- Output of a robot arm joint: it takes torque from a strain wave cup and turns the next link.
- Datum: front face of the output bearing z = 0, z toward the motor.
- Crossed roller bearing 30 × 55 × 10; its inner ring is 42 mm across. A separate disc clamps it from behind, with a spigot that ends at z = 8.65.
- Through that disc comes the cup's pattern on a 24 mm circle: eight screw holes from 22.5 degrees, four 3 mm pin holes from 0.
- Driven plate, 10 mm thick: a centring recess 41 mm wide and 1.5 deep, floor at z = -11.
- Between them the hub passes a fixed 48 mm opening.
- An 8 mm cable tube runs through the middle and turns with the hub.
- Torque: 56 N m peak, 135 N m when the joint's brake is forced.
- Six a year.

Forcing the brake sets the size: 135 N m must not depend on screw friction. Toward the link I put three hardened 3 mm dowels on a 31 mm circle, between six M4 screws. Each dowel carries 135 / (3 × 0.0155) = 2,900 N. Over 4 mm of depth that presses with about 240 MPa, close to the yield of 6061. The driven plate still stands that; the hub, which the cup's pins load as well, is 7075-T6.

It is turned from both ends. The flange is 40.96 mm across, to centre in the plate, and 11 mm thick, so the M4 holes end inside it. The 30.01 mm journal grips the bearing and stops at z = 8.5, short of the disc's spigot, so the screws clamp the ring and not the hub.

The rear face has eight M3 threads and four pin seats to the cup's pattern. Those seats are reamed through the assembled cup and disc, so the holes line up. An 8.1 mm bore takes the tube with glue.

The part in CadQuery (millimetres):

```python
"""Output hub 20."""

import math
import cadquery as cq

PITCH = {2: 0.4, 2.5: 0.45, 3: 0.5, 4: 0.7, 5: 0.8, 6: 1, 8: 1.25, 10: 1.5}
PILOT, PILOT_PLAY = 1.5, 0.04  # depth of a centring recess; the play comes off the spigot
LEAD_IN = 0.4
TUBE_D = 8
HUB_SCREWS = 6
DOWEL_D = 3
DOWEL_L = 8
CUP_PIN_IN = 4.5
HUB_PINS = 3


def joint_size(**j):
    """One size of arm joint. z runs from the front face of the output bearing toward the motor; the places along it follow from the catalogue sizes."""
    j["hub_z"] = -(j["cheek"] + 1)
    return j


SIZE_20 = joint_size(cheek=10, bearing=(30, 55, 10), flange=41, hub_pcd=31, hub_m=4, boss_pcd=24, boss_holes=8)
UP, DOWN = 1, -1  # the way a hole runs into the part


def polar(radius, angle):
    return radius * math.cos(math.radians(angle)), radius * math.sin(math.radians(angle))


def bolt_circle(d, count, start=0):
    return [polar(d / 2, start + k * 360 / count) for k in range(count)]


def bore(body, points, z, way, d, depth):
    holes = cq.Workplane("XY", origin=(0, 0, z)).pushPoints(points).circle(d / 2).extrude(way * depth)
    return body.cut(holes)


def blind(body, points, z, way, d, depth):
    """A drilled hole that ends in the drill's point."""
    body = bore(body, points, z, way, d, depth)
    tip = cq.Solid.makeCone(
        d / 2, 0, d / 2 / math.tan(math.radians(59)),
        pnt=cq.Vector(0, 0, z + way * depth), dir=cq.Vector(0, 0, way),
    )
    return body.cut(cq.Workplane("XY").pushPoints(points).eachpoint(tip))


def tapped(body, points, z, way, d, depth):
    """A blind thread at its major diameter, and the core hole three pitches deeper."""
    core = round(d - PITCH[d] + 0.01, 1) if d > 2.5 else d - PITCH[d]
    body = blind(body, points, z, way, core, depth + 3 * PITCH[d])
    return bore(body, points, z, way, d, depth)


def cup_holes(j):
    return bolt_circle(j["boss_pcd"], j["boss_holes"], 180 / j["boss_holes"])


def cup_pins(j):
    """Between every second pair of screws; they carry the brake's torque, 135 N m in size 20 and 80 N m in size 17."""
    return bolt_circle(j["boss_pcd"], j["boss_holes"] // 2)


def hub_holes(j):
    return bolt_circle(j["hub_pcd"], HUB_SCREWS)


def hub_pins(j):
    """Hardened; under the brake's torque alone they are sheared with 410 MPa in size 20 and 340 MPa in size 17."""
    return bolt_circle(j["hub_pcd"], HUB_PINS, 180 / HUB_SCREWS)


j = SIZE_20

journal, flange, end = j["bearing"][0] + 0.01, j["flange"] - PILOT_PLAY, j["bearing"][2] - PILOT
tube, hub_z = TUBE_D + 0.1, j["hub_z"]
hub = (
    cq.Workplane("XZ")
    .polyline([
        (tube / 2, hub_z + 1),
        (tube / 2 + 1, hub_z),
        (flange / 2 - LEAD_IN, hub_z),
        (flange / 2, hub_z + LEAD_IN),
        (flange / 2, 0),
        (journal / 2, 0),
        (journal / 2, end - LEAD_IN),
        (journal / 2 - LEAD_IN, end),
        (tube / 2, end),
    ])
    .close()
    .revolve(360, (0, 0, 0), (0, 1, 0))
)
hub = tapped(hub, hub_holes(j), hub_z, UP, j["hub_m"], 6 + 1.5 * (j["hub_m"] - 3))
hub = blind(hub, hub_pins(j), hub_z, UP, DOWEL_D - 0.02, DOWEL_L / 2 + 1)
hub = tapped(hub, cup_holes(j), end, DOWN, 3, 7)
hub = blind(hub, cup_pins(j), end, DOWN, DOWEL_D - 0.02, CUP_PIN_IN + 1)

result = hub
```
